A puzzle's hidden middle ring needs four blocks, one in each corner where the cuts x = 15 and y = 15 mm meet, measured from the puzzle's centre with z along the ring's axis. Seen pieces above and below hook under the block's rim with feet that begin at z = ±3.85 mm and reach 28.4 mm radius about z, while their grooves leave it a ball of 32.1 mm radius and a height of ±7.6 mm. Beyond each cut lies a small block that must hold this one in, with a track of 25.1 mm radius about the x or y axis, usable in to 9.5 mm from the centre; a jammed turn can put 50 N on one flank, and 240,000 blocks are needed a year.

Seen pieces hang on this block's rim, and its neighbours must hold it in turn. It is symmetrical about z = 0, so a two-plate mould parted there makes it in ABS without slides. The gate is in the sole, off the rims.

The rim is 14.8 mm high and runs from 28.6 to 31.9 mm radius, which leaves 0.2 mm to the feet and to the groove. Behind it the web is 7.3 mm thick, so each foot has about 3.5 mm of rim over it.

The flanks stand at 15.1 mm. From them two tabs reach in to 9.6 mm, about 5.3 mm under the neighbours, with their tops at 24.9 mm radius. They are slightly conical, so they slide into the tracks.

The thick web would sink in the mould. A 12 × 4.6 mm slot cores it from each side and leaves 1.2 mm in the middle.

The model, in CadQuery:

```python
"""Large inner edge."""

import math
import cadquery as cq

LAYER = 15
SLOPE = 27
ROUND = 1
PLAY = 0.2  # between layers; drawn open, though the springs close it where the pieces bear
WALL = 1.2
LEAD_IN = 0.5
ROOT = 0.4
DRAFT, POCKET_DRAFT, HOOK_DRAFT = 0.6, 1.5, 3
CORING_LONG = 12
WEB_CORING = 4.6
BALL, HOOK = 32, 28.5  # top and underside of the rim of the hidden middle layer
RIM, WEB = LAYER / 2, LAYER / 4  # half widths of that layer
TRACK, TRACK_FLOOR, TRACK_CONE = 25, 9.5, 3  # ring of feet of an outer layer, widest at their roots
SOLE = 22.5
GAP = PLAY / 2
X, Y, Z = cq.Vector(1, 0, 0), cq.Vector(0, 1, 0), cq.Vector(0, 0, 1)
TO_EDGE = cq.Plane((0, 0, 0), xDir=Y - X, normal=X + Y)


def tan(degrees):
    return math.tan(math.radians(degrees))


def drum(axis, radius, at, cone, floor):
    """A conical drum about a turning axis, with this radius at that height."""
    back = X * -1 if axis == Z else Z * -1
    body = (
        cq.Workplane(cq.Plane((0, 0, 0), xDir=back, normal=back.cross(axis)))
        .polyline([(0, floor), *[(radius + (h - at) * tan(cone), h) for h in (floor, BALL)], (0, BALL)])
        .close()
        .revolve(360, (0, 0, 0), (0, 1, 0))
    )
    if floor:
        body = body.edges("%CIRCLE").fillet(ROOT)
    return body


def hook(axis, grow, floor=0):
    """What lies under the rim of a hidden layer."""
    return drum(axis, HOOK + grow, WEB, HOOK_DRAFT, floor)


def track(axis, grow, floor=0):
    """The ring of feet that an outer layer sinks into the next one."""
    return drum(axis, TRACK + grow, LAYER, TRACK_CONE, floor)


def wedge(bottom, top, taper=DRAFT):
    """The room between two outer cuts, rounded where it meets its neighbours."""
    return (
        cq.Workplane("XY", origin=(LAYER + GAP, LAYER + GAP, bottom))
        .rect(SLOPE, SLOPE, centered=False)
        .extrude(top - bottom, taper=taper)
        .faces(">Z")
        .edges()
        .fillet(ROUND)
    )


def tabs(bottom, top):
    """The foot of the block: a tab under the small block beyond each cut."""
    tip, root, back = TRACK_FLOOR + GAP, LAYER + 2 * PLAY, TRACK + PLAY
    heel = SOLE * math.sqrt(2) - tip
    return (
        cq.Workplane("XY", origin=(0, 0, bottom))
        .polyline([(heel, tip), (back, tip), (back, root), (root, back), (tip, back), (tip, heel)])
        .close()
        .extrude(top - bottom, taper=DRAFT)
        .intersect(track(X, -GAP))
        .intersect(track(Y, -GAP))
        .faces(">Z")
        .edges()
        .filter(lambda e: min(e.Center().x, e.Center().y) < LAYER)
        .fillet(LEAD_IN)
    )


def coring(wide, mouth, floor):
    """A pocket in the side of an edge's foot."""
    return (
        cq.Workplane(cq.Plane((0, 0, mouth), xDir=X + Y, normal=Z))
        .center(SOLE + WALL + wide / 2, 0)
        .slot2D(CORING_LONG, wide, 90)
        .extrude(floor - mouth, taper=POCKET_DRAFT)
        .faces("<Z")
        .edges()
        .fillet(ROOT)
    )


beyond_sole = cq.Workplane(TO_EDGE).workplane(offset=SOLE + PLAY).rect(4 * BALL, 4 * BALL).extrude(2 * BALL)
ball = cq.Workplane(cq.Plane((0, 0, 0), xDir=(-1, -1, -1), normal=X - Y)).sphere(BALL - GAP)

result = (
    wedge(0, RIM - GAP)
    .intersect(beyond_sole)
    .cut(hook(Z, GAP, WEB - GAP))
    .union(tabs(0, WEB - GAP))
    .cut(coring(WEB_CORING, WEB + ROOT, WALL / 2))
    .mirror("XY", union=True)
    .intersect(ball)
)
```
